- Holds a paint-spraying head out beside a robot's right wheel.
- Datum: drive axle and the robot's middle; x to the rear, y to the right, z up from the ground (mm).
- Two supports, both level at z 175, with one M8 bolt each: front (-220, 363), rear (213, 385).
- The head's frame is a steel strip on edge, 5 thick, standing at z 185 along y 374 to 379, back to x 0. It is welded to this part, and both are then painted.
- The tyre is 390 in diameter, centred at x 0, z 195; its outer side is at y 327. Keep 25 clear of it.
- Two hoses and two cables lie on top, beside that strip and behind it, in a band 17 wide.
- Worst load: a hand pressing down with 200 N at x -82, y 620.
- Outdoors, with paint mist. 150 a year.

The hand presses 235 mm outside the rail, so twist decides its size: 200 N x 0.235 m = 47 N m.

A flat bar profile cut from 10 mm S235 plate fills the height between supports and head. At 24 mm wide it sees 77 MPa in shear, even if one end takes all the twist, and 47 MPa in bending. In 6 mm plate the shear would be over 190 MPa, beyond yield.

The rear bolt lies 22 mm further out than the front one, so the rail has a knee near x -130. Laser cutting makes that shape for nothing, where a straight bar would need bending. Behind the knee the rail runs straight at y 373 to 397, under the head's strip and 46 mm from the tyre. The closest point, by the tyre's front, still has about 30 mm.

Two 9 mm holes take the bolts. The plain top is wide enough for the hoses and cables, which are tied round it.

The part in build123d (millimetres):

```python
"""Spray rail. In the robot's coordinates, from the front support back to the rear one."""

from collections import namedtuple
from build123d import *

DOWN = (0, 0, -1)
CLEAR = {3: 3.4, 4: 4.5, 5: 5.5, 6: 6.6, 8: 9, 10: 11}
TUBE = 30
RAIL_X = (-235, 410)
FRONT_TUBE_X = RAIL_X[0] + TUBE / 2
OUTRIGGER_X = 213
BUMPER_Z = (139, 175)
SPRAY_BOLT_Y = 363
SPRAY_RAIL_T, SPRAY_RAIL_W, SPRAY_RAIL_Y = 10, 24, 385
SPRAY_BAND_X = (-165, 0)


def outline(points, radius=0):
    """A closed outline; a third number rounds that corner, radius all others."""
    with BuildSketch() as flat:
        with BuildLine():
            Polyline(*[p[:2] for p in points], close=True)
        make_face()
        for point in points:
            if r := point[2] if len(point) > 2 else radius:
                fillet(flat.vertices().sort_by_distance((*point[:2], 0))[0], r)
    face = flat.sketch.face()
    return face if face.normal_at().Z > 0 else -face


Bore = namedtuple("Bore", "at along d depth pitch blind", defaults=(0, False))


def drilled(bores):
    """What those holes take away."""
    cutters = []
    for bore in bores:
        start = Plane(Vector(bore.at) - Vector(bore.along) * 0.5, z_dir=bore.along)
        cutters.append(Solid.make_cylinder(bore.d / 2, bore.depth + (0.5 if bore.blind else 1), start))
        if bore.blind and bore.pitch:
            cutters.append(Solid.make_cylinder((bore.d - bore.pitch) / 2, bore.depth + 0.5 + 4 * bore.pitch, start))
    return cutters


SPRAY_RAIL_Z = BUMPER_Z[1]
BAND_Z = SPRAY_RAIL_Z + SPRAY_RAIL_T
SPRAY_BOLTS = [(FRONT_TUBE_X, SPRAY_BOLT_Y), (OUTRIGGER_X, SPRAY_RAIL_Y)]
SPRAY_RAIL_BORES = [Bore((x, y, BAND_Z), DOWN, CLEAR[8], SPRAY_RAIL_T) for x, y in SPRAY_BOLTS]

h, (front, rear) = SPRAY_RAIL_W / 2, SPRAY_BOLTS
knee = (SPRAY_BAND_X[0] + 35, SPRAY_RAIL_Y)
with BuildPart() as rail:
    with BuildSketch(Plane.XY.offset(SPRAY_RAIL_Z)):
        add(outline([(front[0] - 15, front[1] - h - 2), (knee[0], knee[1] - h, 80), (rear[0] + 14, rear[1] - h), (rear[0] + 14, rear[1] + h), (knee[0] - 25, knee[1] + h, 40), (front[0] - 15, front[1] + h - 2)], 4))
    extrude(amount=SPRAY_RAIL_T)
    add(drilled(SPRAY_RAIL_BORES), mode=Mode.SUBTRACT)

result = rail.part
```
